Each clamp of our bead mill has a spring-loaded pin that stops its nut from unwinding. This part stands on the clamp's leg, houses the spring, and lets the user park the pin in its raised position.

Heights count from the leg's top, which is 11 mm wide. In its middle is an 8 mm hole, 4.2 mm deep, with a 5.2 mm pin bore below. With the pin dropped, its 5 mm head ends at -6.5 mm and its 3.8 mm stem has a shoulder at -2.4 mm. An M3 thread continues upward to a knob. Lift must end after 4.2 mm. The coil spring is 5 mm across, sits on the head, needs 8.3 mm with the pin dropped, and pushes 8.6 N at most.

The knob is 10 mm across, its underside at 6.5 mm. A chisel edge below it is 3.5 mm deep and 2 mm wide at the tip, with flanks 30 degrees from the axis. Turned a quarter, it must stay up. Expect ethanol wiping. Quantity: 800 a year.

One turned piece of 303 stainless steel can be spring housing, lift stop and parking face. Its spigot is 8.04 mm across for a press fit in the 8 mm hole. It is 4 mm long in a 4.2 mm hole, so the collar seats on the leg. The collar is 10 mm across, which stays within the leg's 11 mm.

A 5.2 mm bore holds the spring and ends 1.8 mm above the leg. From there a 3.2 mm hole passes the M3 thread but not the 3.8 mm shoulder, so lift ends after 2.4 + 1.8 = 4.2 mm.

A V notch is milled across the top, 3.7 mm deep and 2.2 mm wide at its floor. The knob's edge drops in with 0.2 mm to spare below it. Lifted and turned a quarter, the edge lies across the notch on the 6.5 mm high top face. Between notch and spring bore 1 mm of metal remains. It carries the spring's 8.6 N and, where the lift ends, the user's pull on the knob. Even a pull of 100 N at the rim of the 3.2 mm hole, 1 mm in from the bore's wall, bends it with only 6 x 100 x 1 / (π x 5.2 x 1²) = 37 MPa, and 303 yields at about 200 MPa.

CAD program (OpenSCAD, mm):

```openscad
// Lock sleeve.

$fn = 96;
eps = 0.01;

LOCK_D = 10;
SLEEVE_H = 6.5;
VEE = 30;
VEE_TIP = 2;
LIFT = 3.5;
SPIGOT_D = 8;
SPIGOT_L = 4;
GUIDE_D = 5.2;
SPRING_TOP = 1.8;

NOTCH_TIP = VEE_TIP + 0.2;
NOTCH_H = LIFT + 0.2;
STEM_HOLE = 3.2;
SPIGOT_FIT = SPIGOT_D + 0.04;

// The section of the lock's notch and of its chisel edge, tip down on y = 0.
module wedge(tip, height) {
    top = tip / 2 + height * tan(VEE);
    polygon([[-tip / 2, 0], [tip / 2, 0], [top, height], [-top, height]]);
}

difference() {
    rotate_extrude()
        polygon([
            [GUIDE_D / 2, -SPIGOT_L],
            [SPIGOT_FIT / 2, -SPIGOT_L],
            [SPIGOT_FIT / 2, 0],
            [LOCK_D / 2, 0],
            [LOCK_D / 2, SLEEVE_H],
            [STEM_HOLE / 2, SLEEVE_H],
            [STEM_HOLE / 2, SPRING_TOP],
            [GUIDE_D / 2, SPRING_TOP]
        ]);

    translate([0, 0, SLEEVE_H - NOTCH_H])
        rotate([90, 0, 0])
            linear_extrude(height = 2 * LOCK_D, center = true)
                wedge(NOTCH_TIP, NOTCH_H + eps);
}
```
